We hang a leg frame on a backpack harness, and something must back up the cloth on the wearer's side. Please design that piece. Four M5 clinch stand-offs, 8 mm long, are pressed into it and pass rearward through the padded panel to a plate behind. They need 7.1 mm holes at x ±44 and y ±35 mm from the piece's centre. A foam pad is glued over its front.

The frame can tip with 60 N m about a side-to-side axis, which makes about 430 N of pull or push at each stand-off. Belt padding begins at x ±67 mm, another pad 54 mm above the centre, and the panel ends 48 mm below it. It's worn against a sweaty back, so keep it light. We need two a year.

The piece spreads four point loads into soft cloth, so it is a flat plate that reaches past the stand-offs on every side. I make it 130 × 90 mm, which keeps 2 mm from the belt padding and 3 mm from the panel's lower edge. The thickness is 3 mm, so that the stand-offs have metal to clinch into.

6061-T6 sheet resists sweat once anodised, and is soft enough for steel clinch parts to bite. A laser cuts outline and window, and the holes are drilled in a jig, because clinching needs a true bore.

The middle lies between the load points, so I open a 56 × 50 mm window there. That saves about 22 g and still leaves 18 mm of metal between each hole and the window. All corners have an 8 mm radius, because a sharp one would work through the cloth and foam. Tumbling takes off the cut edge before anodising.

The model, in OpenSCAD:

```openscad
// Pack stiffener.

$fn = 96;

STIFFENER_W = 130;
STIFFENER_H = 90;
STIFFENER_T = 3;
STIFFENER_R = 8;
STIFFENER_WINDOW = [56, 50];
CLINCH_HOLE = 7.1;
MOUNT_X = 44;
MOUNT_SPACING = 70;

eps = 0.01;

function about(size) = [-size / 2, size / 2];

MOUNT_SCREWS = [for (x = [-MOUNT_X, MOUNT_X], y = about(MOUNT_SPACING)) [x, y]];

module rectangle_rounded(size, r) {
    offset(r = r)
        square([size[0] - 2 * r, size[1] - 2 * r], center = true);
}

// Holes down from the top face at z.
module holes(z, spots, d, depth) {
    for (spot = spots)
        translate([spot[0], spot[1], z - depth - eps])
            cylinder(d = d, h = depth + 2 * eps);
}

difference() {
    linear_extrude(height = STIFFENER_T)
        difference() {
            rectangle_rounded([STIFFENER_W, STIFFENER_H], STIFFENER_R);
            rectangle_rounded(STIFFENER_WINDOW, STIFFENER_R);
        }
    holes(STIFFENER_T, MOUNT_SCREWS, CLINCH_HOLE, STIFFENER_T);
}
```
